The electronics tray in a farm drone's nose needs a lid that keeps out rain and hose water and carries a light canopy; 2,000 are needed a year. Measured from the middle of the tray's rear edge, x forward, the tray's rim is 186.5 long and 142 wide, with a foam seal, cut 1.5 mm thick and 5 mm wide across the ends, that stops squeeze to 1 mm, and posts for 3.5 mm tapping screws at x = 16.5, 103.5 and 177.5, y = ±64.5. The canopy is screwed on from below, with 3.5 mm screws too, each with a sealing ring under its head because its hole opens into the tray, at (19.5, 0), (115.5, ±30) and (165.5, 0), where its skin lies 53, 32 and 20 mm above the seal.

The lid has to press evenly on foam and hold four canopy screws, so a flat plate does most of the work. I mould it in PA6-GF30, 2.5 mm thick, with its outline on the tray's rim and 3.8 mm holes for all ten screws.

On its own, the plate would be too limp at the front, where the screws are 129 mm apart. Soft foam at about 0.035 N/mm² pushes up there with 0.105 N/mm, since only 3 mm of its width lies on the tray's wall. Under a constant push a 65 mm wide strip of moist plate (5,500 N/mm², 85 mm⁴) would bow by 5 x 0.105 x 129⁴ / (384 x 5,500 x 85) = 0.8 mm. The foam slackens as the plate rises, so the bow settles at about 0.8 x 0.5 / (0.8 + 0.5) = 0.3 mm. That is over half of the 0.5 mm by which the foam is squeezed; the middle would seal poorly. So I put a rib on its upper face, across it at x = 177, 90 mm long, 10 mm high and 2 mm thick at its root, with 1 degree of draft. It raises the strip's 85 mm⁴ to 850. The plain ends beside the rib account for 4% of the first bow, so a constant push bows the ribbed strip by 0.8 x (0.04 + 0.96 x 85 / 850) = 0.11 mm, and the bow settles at 0.11 x 0.5 / (0.11 + 0.5) = 0.09 mm, under a fifth of the squeeze. The rib's top stays about 4 mm below the canopy's skin, and any sink mark under its root lies behind the foam, off the seal.

The canopy's rear fixing is the awkward one, because its skin is 53 mm up and a post from there would be long and thin. I raise a hollow hump under it, 72 x 100 mm and 22 high. The post is then about 31 mm long, like the longer ones in front. The hump's walls lean by 8 degrees, so it leaves the mould easily, and it is open below, so a screwdriver reaches the canopy screw from inside. Inside corners have a 1.25 mm radius. The gate sits in the rear edge, off the sealing face.

CAD program (build123d, mm):

```python
"""Nose lid. Its underside, on the seal, is z = 0; x = 0 lies 118.5 mm behind the tray's rear edge.
FRAME_H, NOSE_TOP and the heights in CANOPY_POSTS count from 43 mm below the underside."""

import math
from build123d import *

SIDES = (-1, 1)  # right, left
DRAFT = 1
WALL = 2.5
GASKET = 1
SLOPE = math.tan(math.radians(DRAFT))
FRAME_H = 43
FRAME_X = 120
NOSE_X = 305
NOSE_HALF = 58
NOSE_RIM = 13
NOSE_TOP = FRAME_H - GASKET
NOSE_BACK = FRAME_X - (FRAME_H + NOSE_TOP) * SLOPE
NOSE_SCREWS = [(x, side * (NOSE_HALF + 6.5)) for x in (135, 222, 296) for side in SIDES]
HUMP_X, HUMP_SIZE = 160, (72, 100, 22)
RIB_X, RIB_SIZE = 295.5, (2, 90, 10)  # keeps the front edge pressed on the foam between its screws
CANOPY_FOOT = FRAME_H + WALL
CANOPY_POSTS = {CANOPY_FOOT: [(234, -30), (234, 30), (284, 0)], FRAME_H + HUMP_SIZE[2]: [(138, 0)]}  # by the height that they stand on
CUT = Mode.SUBTRACT


def level(z):
    return Plane.XY.offset(z)


def oblong(plane, length, width, radius=0, at=((0, 0),)):
    with BuildSketch(plane) as sketch:
        with Locations(*at):
            RectangleRounded(length, width, radius) if radius else Rectangle(length, width)
    return sketch.sketch


def rounds(plane, diameter, at=((0, 0),)):
    with BuildSketch(plane) as sketch:
        with Locations(*at):
            Circle(diameter / 2)
    return sketch.sketch


def pad(sketch, height, draft=0, mode=Mode.ADD):
    """Extrudes a sketch to either side of its plane; with draft it narrows away from the plane."""
    if not draft:
        return extrude(sketch, height, mode=mode)
    solids = []
    for face in sketch.faces():
        plane = Plane(face.center(), z_dir=face.normal_at())
        solid = Solid.extrude_taper(plane.to_local_coords(face), (0, 0, abs(height)), draft)
        solids.append(plane.from_local_coords(solid if height > 0 else solid.mirror(Plane.XY)))
    return add(solids, mode=mode)


def tub(plane, length, width, radius, height, wall=WALL, draft=DRAFT, at=((0, 0),)):
    """A drafted shell whose open rim lies in the plane."""
    pad(oblong(plane, length, width, radius, at), height, draft)
    pad(oblong(plane, length - 2 * wall, width - 2 * wall, radius - wall, at), height - math.copysign(wall, height), draft, CUT)


def inside_corners(part):
    """The edges in which two faces meet in a notch."""
    normals = {}
    for face in part.faces():
        for edge in face.edges():
            normals.setdefault(edge, []).append(face.normal_at(edge @ 0.5))
    return ShapeList(edge for edge, pair in normals.items() if pair[0].cross(pair[-1]).dot(edge % 0.5) < -0.1)


NOSE_L, NOSE_MID = NOSE_X - NOSE_BACK, [((NOSE_X + NOSE_BACK) / 2, 0)]


def nose_rim(z):
    return oblong(level(z), NOSE_L, 2 * (NOSE_HALF + NOSE_RIM), 8, NOSE_MID)


length, width, height = HUMP_SIZE
with BuildPart() as lid:
    pad(nose_rim(0), WALL, 3)
    tub(Plane.XY, length, width, 12, height, draft=8, at=[(HUMP_X, 0)])
    pad(oblong(level(WALL), *RIB_SIZE[:2], at=[(RIB_X, 0)]), RIB_SIZE[2], DRAFT)
    fillet(inside_corners(lid.part), WALL / 2)
    for points in (NOSE_SCREWS, *CANOPY_POSTS.values()):
        pad(rounds(Plane.XY, 3.8, points), height, mode=CUT)

result = lid.part
```
